A bearing housing is closed at both ends by the same cap, so 800 are needed a year. Each end face is flat out to 108 mm diameter and has an 80 mm bore with four M5 threads, 10 mm deep, on a 90 mm circle. At one end the bearing's outer ring lies 1.5 mm below the face, and the cap must hold it against 154 N outward; at the other it lies 2.5 mm below and must keep 1 mm of play. The inner ring, 53 mm across, turns, as do a 56 mm shaft collar at one end and, at the other, a 58 mm shaft nut on a 62 mm tab washer; the collar, nut and washer reach into the cap. The hall has oil mist and plastic dust; the bearings are sealed, 6208-2RS.

One cap can do both jobs if its spigot is exactly as deep as the shallower ring. I make the spigot 1.5 mm long and 79.8 mm across. It touches the ring at the first end and leaves 1 mm free at the other, without a second part or a shim.

The bore is 64 mm. That clears the tab washer by 1 mm and the collar by 4 mm, and keeps the cap well away from the turning inner ring. These gaps stay open, so it is the bearings' own seals that keep out mist and dust, not the cap.

The load is small, 154 / 4 = 39 N a screw, so 6061 is enough. The cap is a ring, hence I turn it from tube, which wastes less than solid bar, and then drill it. It is 102 mm across, inside the housing's flat face, and 9 mm thick. The screw heads sink 5 mm, which leaves 4 mm under them. The outside is powder coated.

CAD program (build123d, mm):

```python
"""Bearing cap."""

import math
from build123d import *

Z = Vector(0, 0, 1)
CUT = Mode.SUBTRACT
CLEAR = {3: 3.4, 4: 4.5, 5: 5.5, 6: 6.6, 8: 9, 12: 12.5, 16: 17}
lead_in = 0.5
bearing_sink = 1.5
cap_d, cap_t, cap_bore, cap_circle, cap_sink = 102, 9, 64, 90, 5
cap_holes = [(cap_circle / 2 * math.cos(math.radians(a)), cap_circle / 2 * math.sin(math.radians(a))) for a in range(45, 360, 90)]
cap_outline = [(cap_bore / 2, -bearing_sink), (39.4, -bearing_sink), (39.9, lead_in - bearing_sink), (39.9, 0), (cap_d / 2, 0),
               (cap_d / 2, cap_t - 0.3), (cap_d / 2 - 0.3, cap_t), (cap_bore / 2, cap_t)]


def facing(at, way, across=None):
    """A place whose z axis points along way."""
    return Plane(origin=at, z_dir=way, x_dir=across).location


def post(spots, way, d, length, mode=Mode.ADD):
    with Locations(*(facing(at, way) for at in spots)):
        Cylinder(d / 2, length, align=(Align.CENTER, Align.CENTER, Align.MIN), mode=mode)


def drill(spots, way, d, depth):
    post(spots, way, d, depth, CUT)


def polygon(points, plane=Plane.XY, r=0):
    """A sketch of one outline, with rounded corners if r is given."""
    area = sum(a[0] * b[1] - b[0] * a[1] for a, b in zip(points, [*points[1:], points[0]]))
    with BuildSketch(plane, mode=Mode.PRIVATE) as outline:
        Polygon(*(points if area > 0 else points[::-1]), align=None)
        if r:
            fillet(outline.vertices(), r)
    return outline.sketch


def turned(outline, plane=Plane.XY, mode=Mode.ADD):
    """Revolves (radius, height) points about the plane's normal."""
    revolve(polygon(outline, Plane(plane.origin, plane.x_dir, -plane.y_dir)), Axis(plane.origin, plane.z_dir), mode=mode)


with BuildPart() as cap:
    turned(cap_outline)
    holes = [(x, y, cap_t) for x, y in cap_holes]
    drill(holes, -Z, CLEAR[5], cap_t)
    drill(holes, -Z, 9.5, cap_sink)

result = cap.part
```
